When a quadcopter's arms fold, they tug at the motor leads, and this part must keep the tug off the solder joints of the speed controller above it. Taking the board's centre and underside as datum, six leads of 1.7 mm rise to holes 21.2 mm to one side, at 1.95, 5.85 and 9.75 mm each way from the middle; they must go in from the side, by hand, before the board is fitted. M3 screws at 15.25 mm sideways and 15.25 mm each way hold the board on rubber grommets, whose lower faces are 1.2 mm down, above 8 mm wide brackets that run outward with their tops 2.7 mm down. Each craft has two such rows of leads, which makes 600 parts a year.

The grommets and brackets leave 1.5 mm between them, so two ears of that thickness go there and the board's own screws hold the clamp. No fastener is added.

From the ears, two 4 mm posts carry a bar 5 mm wide and 2 mm thick, set 4 mm under the board. This leaves a short free length of lead below each joint. The bar has six 1.5 mm holes exactly below the board's holes, so the leads rise straight.

Each hole opens outward through a slit of 1.2 mm, 0.7 of the lead's diameter. The soft insulation squeezes through and then stays in. Holes of the lead's own 1.7 mm would keep it from bending the joint, yet a pull along the lead would slide through to the solder. At 1.5 mm they pinch the insulation by 0.2 mm, and so grip the lead lengthwise too. Slits this fine, in a bar that hangs below its ears, suit sintered PA12, which also bears the snapping. The posts and bar are cut away where the brackets pass, with 0.2 mm a side.

The part in CadQuery (millimetres):

```python
"""Lead clamp. It hangs from two brackets under the speed controller; six motor leads snap into it, so that folding doesn't bend their solder joints.
Drawn in its place in the craft: z runs up the axis of the craft's tube, through the board's centre, and the board's underside is at z = 134."""

import math
import cadquery as cq

TUBE_BORE = 62
BORE_R = TUBE_BORE / 2
PLAY = 0.2  # a side, between printed pieces
ARM_ANGLES = (45, 135, 225, 315)
M3_CLEAR = 3.4
LEAD_D = 1.7
LEAD_PINCH = 0.2  # the holes are that much smaller than the leads, to grip them
BRACKET_TOP = 131.3
M3_BOSS_D = 8
STACK_PITCH = 30.5
GROMMET_D = 6
GROMMET_LIP = 1.2
ESC_Z = 134
PHASE_X = 21.2
PHASE_PITCH = 3.9
CLAMP_W, CLAMP_T, CLAMP_Z, CLAMP_POST, CLAMP_POST_D = 5, 2, 128, (20.4, 12.9), 4

screw, post = (STACK_PITCH / 2, STACK_PITCH / 2), CLAMP_POST

clamp = (
    cq.Workplane("XY", origin=(PHASE_X - 0.6, 0, CLAMP_Z))
    .slot2D(6 * PHASE_PITCH + CLAMP_W, CLAMP_W, 90)
    .extrude(CLAMP_T)
)
holes = (
    cq.Workplane("XY", origin=(PHASE_X, 0, CLAMP_Z))
    .rarray(1, PHASE_PITCH, 1, 6)
    .circle((LEAD_D - LEAD_PINCH) / 2)
    .extrude(CLAMP_T)
)
mouths = (
    cq.Workplane("XY", origin=(PHASE_X + CLAMP_W / 2, 0, CLAMP_Z))
    .rarray(1, PHASE_PITCH, 1, 6)
    .rect(CLAMP_W, 0.7 * LEAD_D)
    .extrude(CLAMP_T)
)
clamp = clamp.cut(holes).cut(mouths)

posts = (
    cq.Workplane("XY", origin=(0, 0, CLAMP_Z))
    .pushPoints([(post[0], side * post[1]) for side in (1, -1)])
    .circle(CLAMP_POST_D / 2)
    .extrude(BRACKET_TOP - CLAMP_Z)
)
clamp = clamp.union(posts)

bracket = cq.Workplane("XY", origin=(0, 0, CLAMP_Z)).box(
    BORE_R, M3_BOSS_D + 2 * PLAY, BRACKET_TOP - CLAMP_Z, centered=(False, True, False)
)
for angle in ARM_ANGLES[0::3]:
    clamp = clamp.cut(bracket.rotate((0, 0, 0), (0, 0, 1), angle))

# Ears, between bracket and grommet
ear_t = ESC_Z - GROMMET_LIP - BRACKET_TOP
ear_angle = math.degrees(math.atan2(post[1] - screw[1], post[0] - screw[0]))
ear = (
    cq.Workplane("XY", origin=(0, 0, BRACKET_TOP))
    .center((screw[0] + post[0]) / 2, (screw[1] + post[1]) / 2)
    .slot2D(math.dist(screw, post) + CLAMP_POST_D, CLAMP_POST_D, ear_angle)
    .extrude(ear_t)
)
eye = cq.Workplane("XY", origin=(*screw, BRACKET_TOP))
ear = ear.union(eye.circle(GROMMET_D / 2 + 0.5).extrude(ear_t))
ear = ear.cut(eye.circle(M3_CLEAR / 2).extrude(ear_t))

result = clamp.union(ear).union(ear.mirror("XZ"))
```
